The spring that clamps cord in a tying machine's holder is set by an M6 screw, and this part carries that screw and takes its thrust, 28.7 N/mm × 7.5 mm = 215 N at the hardest setting. From the screw's axis, two sleeves on the holder's housing stand 15.2 and 29.2 mm to one side at the same height, each 10 mm across with a 5.3 mm bore, their ends in one plane; the spring's end piece comes within 0.6 mm of that plane, and the screw's locknut goes on the far side. A knife carrier swings past 6.2 mm from the axis on the side away from the sleeves, and a table lies 15.7 mm above; the place is damp and gritty, and 300 are needed each year.

Everything it must meet lies in one plane, so a flat plate does the job: laser-cut from 4.76 mm mild steel, drilled, tapped and zinc plated.

The adjusting screw overhangs the nearer sleeve by 15.2 mm. The plate is 18 mm wide, and its weakest section is across that sleeve's 5.5 mm screw hole: 215 × 15.2 / 47 = 70 MPa, well below what S235 bears. That leaves the setting steady when the spring pushes.

The M6 thread is cut straight into the plate and gets nearly five turns; the locknut behind it holds the setting. Beyond the thread's axis the plate goes on for only 5.5 mm, which passes the knife carrier with 0.7 mm to spare and still leaves 2.5 mm of metal beside the thread.

Two M5 screws through plate and sleeves hold it. With two of them, tightening the locknut can't swing the plate round.

The part in build123d (millimetres):

```python
"""Stop plate."""

from build123d import *

T1_5 = 1.52
T3 = 3.04
T5 = 4.76
CLEAR = {3: 3.4, 4: 4.5, 5: 5.5, 6: 6.6, 8: 9}
CORD_SLOT_END = -66
HOOK_X = CORD_SLOT_END
HOLDER_X = HOOK_X + 28
HOLDER_FLANGE, HOLDER_GROOVE = 2, 3
KEEPER_PITCH = T1_5 + T3
HOLDER_GROOVES = [HOLDER_FLANGE + HOLDER_GROOVE / 2 + k * KEEPER_PITCH for k in range(2)]
KEEPER_X, KEEPER_T = HOLDER_X + HOLDER_GROOVES[0] - T1_5 / 2, KEEPER_PITCH + T1_5
STOP_PLATE_SCREW_X = (-17, -3)
UP = (0, 0, 1)
CUT, STANDING, MIDDLE = Mode.SUBTRACT, (Align.CENTER, Align.CENTER, Align.MIN), [(0, 0)]


def at_z(z, p):
    return Vector(Vector(p).X, Vector(p).Y, z)


def seat(point, way):
    """The piece's Z points that way."""
    return Plane(Vector(point), z_dir=way).location


def outline(corners):
    """A polygon; a third number rounds that corner."""
    corners = [tuple(c) for c in corners]
    with BuildSketch() as sketch:
        Polygon(*[c[:2] for c in corners], align=None)
        for c in corners:
            if len(c) > 2 and c[2]:
                fillet(sketch.vertices().sort_by_distance((*c[:2], 0))[0], c[2])
    return sketch.sketch


def oblong(x0, x1, y0, y1, r=0):
    return outline([(x0, y0, r), (x1, y0, r), (x1, y1, r), (x0, y1, r)])


def slab(sketch, z0, z1, mode=Mode.ADD, plane=Plane.XY):
    return extrude(plane.offset(z0) * sketch, z1 - z0, dir=plane.z_dir, mode=mode)


def peg(d, length, points, way, mode=Mode.ADD):
    with Locations(*[seat(p, way) for p in points]):
        Cylinder(d / 2, length, align=STANDING, mode=mode)


def drill(d, depth, points, way):
    peg(d, depth, points, way, CUT)


def bore(d, z0, z1, places=MIDDLE):
    drill(d, z1 - z0, [at_z(z0, p) for p in places], UP)


screws = [(x - KEEPER_X - KEEPER_T / 2, 0) for x in STOP_PLATE_SCREW_X]
with BuildPart() as piece:
    slab(oblong(-5.5, screws[1][0] + 8, -9, 9, 2), 0, T5)
    bore(6, 0, T5)
    bore(CLEAR[5], 0, T5, screws)

result = piece.part
```
